The rear of a vehicle's plastic roof needs a support on the hatch frame beneath it. The frame offers a straight aluminium cross tube, 25 mm square, painted and 462 mm long. Over the tube's middle line the roof's inner face lies about 18 mm above the tube's top; it falls by roughly 5 mm over the 32 mm from front to rear, and slightly toward the sides. The roof is 3 mm ASA and may not be drilled. It must stay on when somebody lifts the hatch by its edge, which pulls with up to 300 N. Sun heats the roof. Five are wanted each year.

No screw may pass the roof, so the bracket is bonded to roof and tube. Its upper faces have to follow a double curve. Sintered PA12 gives that shape without a tool, which suits five pieces a year.

The lower part is a row of three saddles, each 30 mm long, slipped over the tube from above. Their legs are nearly 6 mm thick and reach down both sides of the tube past its middle, so the bracket cannot roll and the glue there works in shear. A gap of 0.15 mm is left for the glue on each face.

Three pads, 30 x 32 mm, rise from the saddles toward the roof, at the middle and 110 mm to either side. They are cut to the roof's own surface, less 3 mm for the glue. Separate pads save powder where a full-length block would add nothing. A pull of 300 N spread evenly over 2,880 mm² is only 0.1 MPa. At the roof's side edge, about 270 mm from the middle, the same pull bends the thin roof over the middle pad and loads the nearest outer pad with about 300 x 270 / 110 = 736 N. Over its 960 mm² that is 0.77 MPa, and more at the pad's rim, where the roof peels. The legs of that pad's saddle have 2 x 30 x 23 = 1,380 mm² on the tube, and pass the 736 N on at 0.53 MPa. An elastic polyurethane glue, used on roof and tube alike, holds 2 MPa or more. That covers the mean stress, but not the peel. A first roof, bonded in this way, must be pulled at its side edge with 300 N while it is hot, before more are made.

The sun's heat sets the glue's thickness and the saddles' length. Warmed by 50 K, the ASA roof grows 110 x 50 x 0.00007 = 0.4 mm more than the aluminium tube between the middle and an outer pad. It is also held at the next cross tube, 254 mm further forward, and grows 254 x 50 x 0.00007 = 0.9 mm from there. Together that is 1.0 mm at an outer pad. A glue line of 0.15 mm cannot shear that far, but one of 3 mm shears by only a third of its thickness. A drop of the same glue, left to set 3 mm high on each pad beforehand, keeps the gap.

A single PA12 saddle 260 mm long would move 130 x 50 x 0.00008 = 0.5 mm against the tube at each end, too far for the 0.15 mm there. The ends of a 30 mm saddle move only 15 x 50 x 0.00008 = 0.06 mm, less than half the thickness of that glue line, which an elastic glue takes. A strip of 4 x 2 mm, clear of the tube, joins the three saddles, so that they are sintered as one piece and keep their distances. In the heat it pushes an outer saddle with at most 4 x 2 x 1,700 x 50 x 0.00008 = 54 N, which is 0.03 MPa on that saddle's glue.

CAD program (build123d, mm):

```python
"""Roof bracket, drawn in its place on the vehicle with the hatch shut.

The origin is on the ground under the vehicle's front end; Y runs rearward and Z up. The middle of the cross tube is at (0, 1099, 1560).
"""

import functools
from bisect import bisect
from itertools import accumulate
from build123d import *

X = Vector(1, 0, 0)
Z = Vector(0, 0, 1)
BOND = 0.15
ROOF_BOND = 3  # elastic glue, which lets the roof grow in the sun
HATCH_TUBE = 25
HATCH_X = 243.5
HATCH_PATH = [(62, 380), (172, 760), (172, 978), (708, 1560), (1114, 1560)]
CROSS_TUBES = [(0, 16), (0, 285), (1, 140), (3, 137), (3, 391)]  # run of the side tube, distance along it
ROOF_Z = 1450
ROOF_ROWS = [(600, 1518, 1478), (650, 1562, 1530), (705, 1594, 1584), (790, 1598, 1588), (900, 1597, 1586), (1010, 1597, 1586), (1100, 1596, 1587), (1150, 1578, 1577)]
ROOF_X = 267


def box(x, y, z):
    """A block between two values of each coordinate."""
    return Solid.make_box(*(abs(b - a) for a, b in (x, y, z)), Plane((min(x), min(y), min(z))))


def faired(rows, steps=4):
    """Rows at close steps along the fair curve (a cubic B-spline) that the given rows steer."""
    spans = len(rows) - 3
    knots, fine = [0] * 3 + list(range(spans + 1)) + [spans] * 3, []
    for step in range(spans * steps + 1):
        t, k = step / steps, min(step // steps, spans - 1)
        near = list(rows[k:k + 4])
        for level in (1, 2, 3):
            for j in range(3, level - 1, -1):
                share = (t - knots[j + k]) / (knots[j + k + 4 - level] - knots[j + k])
                near[j] = tuple(a + share * (b - a) for a, b in zip(near[j - 1], near[j]))
        fine.append(near[3])
    return fine


def skin(net, outward):
    """A smooth face lofted through evenly spaced sections that a net of points steers."""
    rows = [[Vector(p) for p in row] for row in zip(*(faired(column, 24) for column in zip(*net)))]
    run = [0, *accumulate(sum((q - p).length for p, q in zip(a, b)) for a, b in zip(rows, rows[1:]))]
    count, sections = 2 * len(net), []
    for k in range(count + 1):
        i = min(bisect(run, reached := run[-1] * k / count), len(run) - 1)
        poles = [p + (q - p) * ((reached - run[i - 1]) / (run[i] - run[i - 1])) for p, q in zip(rows[i - 1], rows[i])]
        sections.append(Wire([Edge.make_bspline(poles, [0] * 3 + list(range(len(poles) - 2)) + [len(poles) - 3] * 3, 3)]))
    face = Shell.make_loft(sections).face()
    return face if face.normal_at().dot(outward) > 0 else -face


def under(face, outward, depth=400):
    """The room behind a skin."""
    return Solid.extrude(face, -outward * depth)


def along_tube(run, distance):
    """A place on the hatch's side tubes, midway between them: Y along the run and Z out of the cabin."""
    start, end = (Vector(0, *p) for p in HATCH_PATH[run:run + 2])
    way = (end - start).normalized()
    return Plane(start + way * distance, x_dir=X, z_dir=X.cross(way))


CROSS_AT = [along_tube(*spot) for spot in CROSS_TUBES]


def round_cross_tube(index, open_to):
    """The room of a cross tube in a bracket that is slipped over it."""
    half = HATCH_TUBE / 2 + BOND
    return CROSS_AT[index] * box((-HATCH_X, HATCH_X), (-half, half), (-half * open_to, 200 * open_to))


@functools.cache
def roof_skin():
    net = []
    for y, middle, shoulder in ROOF_ROWS:
        half = [(ROOF_X + 9, ROOF_Z - 25), (ROOF_X + 4.5, (ROOF_Z + shoulder) / 2 - 10), (ROOF_X, shoulder - 12), (ROOF_X - 4, shoulder + 2), (ROOF_X - 40, shoulder + 6),
                (120, middle - 0.15 * (middle - shoulder)), (0, middle)]
        net.append([(-x, y, z) for x, z in half] + [(x, y, z) for x, z in half[-2::-1]])
    return skin(net, Z)


def under_roof():
    return Pos(0, 0, -ROOF_BOND) * under(roof_skin(), Z)


def saddle(index, width):
    """A block that sits on the outer side of a cross tube."""
    return CROSS_AT[index] * box((-width / 2, width / 2), (-HATCH_TUBE / 2 - 6, HATCH_TUBE / 2 + 6), (-HATCH_TUBE / 2 + 2, HATCH_TUBE / 2 + 8))


with BuildPart() as part:
    add(CROSS_AT[4] * box((-110, 110), (-2, 2), (17, 19)))  # a thin strip keeps the saddles at their distances
    for x in (-110, 0, 110):  # short saddles, whose ends move little on the tube in the heat
        add(Pos(x, 0, 0) * saddle(4, 30))
        add(CROSS_AT[4] * box((x - 15, x + 15), (-16, 16), (0, 80)))
    add(under_roof(), mode=Mode.INTERSECT)
    add(round_cross_tube(4, -1), mode=Mode.SUBTRACT)

result = part.part
```
